The elbow of a lifting arm has an upright bearing housing, 116 mm in diameter, between two side plates whose inner faces are 69.3 mm either side of the swivel axis and end 35 mm ahead of it. A deck already ties the housing's upper part to the plates; a second tie is needed 67 mm lower, between mid-planes, to resist a tipping moment of about 2.4 kN m. The links' pivot bosses come to within 145 mm behind the axis. Sixty a year.

Two ties 67 mm apart turn the tipping moment into a pair of forces in their own planes: 2.4 / 0.067 = 36 kN each. A flat plate is at its stiffest that way, so this is one laser-cut piece of 9.5 mm S235, welded to housing and side plates.

It fills the full 138.6 mm between the plates from 110 mm behind the axis to 35 mm ahead. That gives 145 mm of edge on each side, where 36 kN makes only about 13 MPa of shear. The rear edge stays 35 mm clear of the pivot bosses.

The hole is 116.4 mm, so the housing slides through before welding. Ahead of the side plates the outline narrows to a nose with a flat end 68 mm wide, 72 mm from the axis. This keeps about 14 mm of plate in front of the hole and closes the ring around the housing.

The model, in build123d:

```python
"""Elbow floor."""

import math
from build123d import *

T10 = 9.53
T13 = 12.7
WELD_PLAY = 0.4
CHEEK_OUT = 82
ELBOW_OFFSET = 185
ELBOW_NOSE = 220
DECK_NOSE_W = 84
FLOOR_REAR = 110
FLOOR_NOSE = 72
ELBOW_CLOCK = 45
ELBOW = dict(bearing=(60, 95, 23, 17.5), seal=(75, 95, 10), nut=(60, 2, 85, 26), outside=116, length=130, finger=ELBOW_CLOCK)
CHEEK_IN = CHEEK_OUT - T13


def belt(*wheels):
    """An outline stretched counter-clockwise round (x, y, radius): 0 is a sharp corner, a negative radius a hollow one."""
    runs = []
    for (x0, y0, r0), (x1, y1, r1) in zip(wheels, wheels[1:] + wheels[:1]):
        a = math.atan2(y1 - y0, x1 - x0) + math.asin((r0 - r1) / math.hypot(x1 - x0, y1 - y0))
        runs.append(((x0 + r0 * math.sin(a), y0 - r0 * math.cos(a)), (x1 + r1 * math.sin(a), y1 - r1 * math.cos(a)), (math.cos(a), math.sin(a))))
    with BuildSketch() as s:
        with BuildLine():
            for (start, end, way), (onward, _, _) in zip(runs, runs[1:] + runs[:1]):
                Line(start, end)
                if math.dist(end, onward) > 1e-6:
                    TangentArc(end, onward, tangent=way)
        make_face()
    return s.sketch


def deck(rear, nose, nose_width):
    side = ELBOW_NOSE - ELBOW_OFFSET
    return belt((-rear, -CHEEK_IN, 0), (side, -CHEEK_IN, 0), (nose - 8, 8 - nose_width / 2, 8), (nose - 8, nose_width / 2 - 8, 8), (side, CHEEK_IN, 0), (-rear, CHEEK_IN, 0))


with BuildPart() as p:
    extrude(deck(FLOOR_REAR, FLOOR_NOSE, DECK_NOSE_W), T10)
    Hole((ELBOW["outside"] + WELD_PLAY) / 2)

result = p.part
```
